This part joins a drone's motor, arm and landing leg. Take the motor's upright axis and the level of the arm's axis as datum. The arm, a 16 mm carbon tube, ends 34 mm inboard and has a 3.05 mm upright cross hole at 45 mm. The motor's 50 mm base sits 2.5 mm above the arm's axis, with four M4 threads on a 30 mm circle; its shaft clip is 11 mm across, and three 3.5 mm leads come down 19 mm inboard and enter the tube. Midway between the threads the base has four vents, 14 mm wide and reaching from 16 to 23 mm off the axis; the leads take the inboard one. The motor's bell, 57 mm across, turns from 6 mm above the arm's axis upward.

A 12 mm leg stands at 76 mm, its top 9.5 mm below the arm's axis. Its socket fits from below round a keel 21 mm wide and 11 mm deep, and is clamped to side rails 28 mm across whose tops lie 3.5 mm above the axis. Loads are 50 N of thrust, 1.6 N m of motor torque, and 300 N up and 50 N sideways at the foot, 145 mm below the arm's axis. Yearly need: 1,200.

One piece of 6061-T6, milled from four sides, keeps motor face, bore and leg seat true to each other.

The tube slides 54 mm into a 16.1 mm bore and stops where this narrows to 13 mm. A 1.2 mm slit along the keel lets two M3 screws, in a lug 12 mm below the axis, pinch it. A sunk M3 screw enters the tube's cross hole, which stands the motor upright.

The motor sits on a 44 mm table, 4 mm thick, with a 13 mm hole for the shaft's end. A 14 × 14 mm slot leads the wires down into the tube. Beside it two 7 mm strips carry the thrust: 50 N × 22 mm over 37 mm³ is about 30 MPa, low for this alloy. A full round table would cover the motor's other three vents but for their outermost 1 mm, and keep cooling air from the windings. So it has a notch under each of them, 14 mm wide and cut from the table's edge to 16 mm from the motor's axis, which leaves 5.4 mm of metal between notch and screw hole.

The leg's end stands in a recess 1.5 mm deep in the keel, so a landing presses on metal and not on the socket. The rails stand 2 mm out on each side of the 24 mm sleeve, for the socket's clamps.

The model, in FreeCAD:

```python
"""Motor mount."""

from math import cos, hypot, radians, sin, sqrt
import FreeCAD as App
import Part
from FreeCAD import Vector

MOTOR_R = 290  # centre of the aircraft to a motor's axis
LEG_R = MOTOR_R - 76
M3_CLEAR = 3.4
M4_CLEAR = 4.5
TUBE_D = 16
KEY_AT = 11
SLEEVE_FROM, SLEEVE_TO, SLEEVE_W, SLEEVE_TOP, SLEEVE_ROUND = -88, -31, 24, 15, 8
RAIL_W, RAIL_TOP, KEEL_W, KEEL_Z = 28, 3.5, 21, -11
MOUNT_BORE, BORE_TO, WIRE_BORE = TUBE_D + 0.1, -34, 13  # the bought tube slides in before it is pinched
TABLE_D, TABLE_TOP, TABLE_T, TABLE_BLEND = 44, 2.5, 4, 7
GUSSET_TO, GUSSET_Z = -22, -6
WIRE_SLOT_L, WIRE_SLOT_R, SHAFT_HOLE = 14, 4.5, 13
VENT_FROM, VENT_W, VENT_ROUND = 16, 14, 3  # the motor's vents: distance from its axis, and width; the notches' corners suit a 6 mm cutter
LUG_FROM, LUG_TO, LUG_Z, LUG_ROUND = -53, -34, -16, 4
PINCH_X, PINCH_Z, SLIT = (-47.5, -39.5), -12, 1.2
SIGHT_X, SIGHT_D = -75, 14
KEY_SCREW_X, KEY_SCREW_Z, KEY_SCREW_ROOM = BORE_TO - KEY_AT, 12, 7  # a sunk screw, whose tip stands in the tube's cross hole
MOTOR_PCD = 30  # four M4, the usual face of an outrunner with a 43 mm stator
MOTOR_HOLES = [(MOTOR_PCD / 2 * cos(radians(a)), MOTOR_PCD / 2 * sin(radians(a))) for a in range(45, 360, 90)]
LEG_SEAT_D, LEG_TOP = 12.5, KEEL_Z + 1.5  # the leg's end stands in a recess of the mount's keel
X, Y, Z = Vector(1, 0, 0), Vector(0, 1, 0), Vector(0, 0, 1)


def box(x0, x1, width, z0, z1):
    return Part.makeBox(x1 - x0, width, z1 - z0, Vector(x0, -width / 2, z0))


def round_upright(shape, radius):
    return shape.makeFillet(radius, [e for e in shape.Edges if e.BoundBox.ZLength > 0.1])


def mount_plan(z):
    r, y = TABLE_D / 2, RAIL_W / 2
    # centre of the blend between the table's rim and the rail's side
    cy = y + TABLE_BLEND
    cx = -sqrt((r + TABLE_BLEND) ** 2 - cy ** 2)
    tx, ty = cx * r / (r + TABLE_BLEND), cy * r / (r + TABLE_BLEND)
    dx, dy = tx - cx, ty - cy - TABLE_BLEND
    mx = cx + TABLE_BLEND * dx / hypot(dx, dy)
    my = cy + TABLE_BLEND * dy / hypot(dx, dy)
    edges = [
        Part.LineSegment(Vector(SLEEVE_FROM, -y, z), Vector(cx, -y, z)),
        Part.Arc(Vector(cx, -y, z), Vector(mx, -my, z), Vector(tx, -ty, z)),
        Part.Arc(Vector(tx, -ty, z), Vector(r, 0, z), Vector(tx, ty, z)),
        Part.Arc(Vector(tx, ty, z), Vector(mx, my, z), Vector(cx, y, z)),
        Part.LineSegment(Vector(cx, y, z), Vector(SLEEVE_FROM, y, z)),
        Part.LineSegment(Vector(SLEEVE_FROM, y, z), Vector(SLEEVE_FROM, -y, z)),
    ]
    return Part.Face(Part.Wire([e.toShape() for e in edges]))


def wire_slot():
    slot = box(SLEEVE_TO, SLEEVE_TO + WIRE_SLOT_L, WIRE_BORE + 1, -SLEEVE_TOP, SLEEVE_TOP)
    return round_upright(slot, WIRE_SLOT_R)


length, under = SLEEVE_TO - SLEEVE_FROM, TABLE_TOP - TABLE_T

table = mount_plan(under).extrude(Vector(0, 0, TABLE_T))
rail = box(SLEEVE_FROM, SLEEVE_TO, RAIL_W, under, RAIL_TOP)
sleeve = box(SLEEVE_FROM, SLEEVE_TO, SLEEVE_W, under, SLEEVE_TOP)
sleeve = sleeve.makeFillet(SLEEVE_ROUND, [
    e for e in sleeve.Edges if e.BoundBox.XLength > 0.1 and e.CenterOfMass.z > SLEEVE_TOP - 0.01])
gusset = box(SLEEVE_FROM, GUSSET_TO, KEEL_W, GUSSET_Z, under)
keel = box(SLEEVE_FROM, SLEEVE_TO, KEEL_W, KEEL_Z, under)
lug = box(LUG_FROM, LUG_TO, KEEL_W, LUG_Z, under)
lug = lug.makeFillet(LUG_ROUND, [
    e for e in lug.Edges if e.BoundBox.YLength > 0.1 and e.CenterOfMass.z < LUG_Z + 0.01])
part = table.multiFuse([rail, sleeve, gusset, keel, lug]).removeSplitter()

mouth = Vector(SLEEVE_FROM, 0, 0)
cuts = [
    wire_slot(),
    Part.makeCylinder(MOUNT_BORE / 2, BORE_TO - SLEEVE_FROM, mouth, X),
    Part.makeCylinder(WIRE_BORE / 2, length + WIRE_SLOT_R, mouth, X),
    Part.makeCone(MOUNT_BORE / 2 + 0.4, MOUNT_BORE / 2, 0.4, mouth, X),
    Part.makeCylinder(SIGHT_D / 2, SLEEVE_TOP, Vector(SIGHT_X, 0, 0)),
    Part.makeCylinder(KEY_SCREW_ROOM / 2, SLEEVE_TOP, Vector(KEY_SCREW_X, 0, KEY_SCREW_Z)),
    Part.makeCylinder(1.5, KEY_SCREW_Z, Vector(KEY_SCREW_X, 0, 0)),
    Part.makeCylinder(LEG_SEAT_D / 2, LEG_TOP - KEEL_Z, Vector(LEG_R - MOTOR_R, 0, KEEL_Z)),
]
for x, y in MOTOR_HOLES:
    cuts.append(Part.makeCylinder(M4_CLEAR / 2, 3 * TABLE_T, Vector(x, y, -1.5 * TABLE_T)))
cuts.append(Part.makeCylinder(SHAFT_HOLE / 2, 3 * TABLE_T, Vector(0, 0, -1.5 * TABLE_T)))

# notches that let air into three vents; the wires take the fourth
notch = round_upright(box(VENT_FROM, VENT_FROM + VENT_W, VENT_W, under, TABLE_TOP), VENT_ROUND)
for angle in (-90, 0, 90):
    cuts.append(notch.rotated(Vector(0, 0, 0), Z, angle))

cuts.append(box(SLEEVE_FROM, SLEEVE_TO, SLIT, LUG_Z, GUSSET_Z))
for x in PINCH_X:
    cuts.append(Part.makeCylinder(1.5, KEEL_W, Vector(x, 0, PINCH_Z), Y))
    cuts.append(Part.makeCylinder(M3_CLEAR / 2, KEEL_W, Vector(x, 0, PINCH_Z), -Y))

for tool in cuts:
    part = part.cut(tool)

result = part.removeSplitter()
Part.show(result)
```
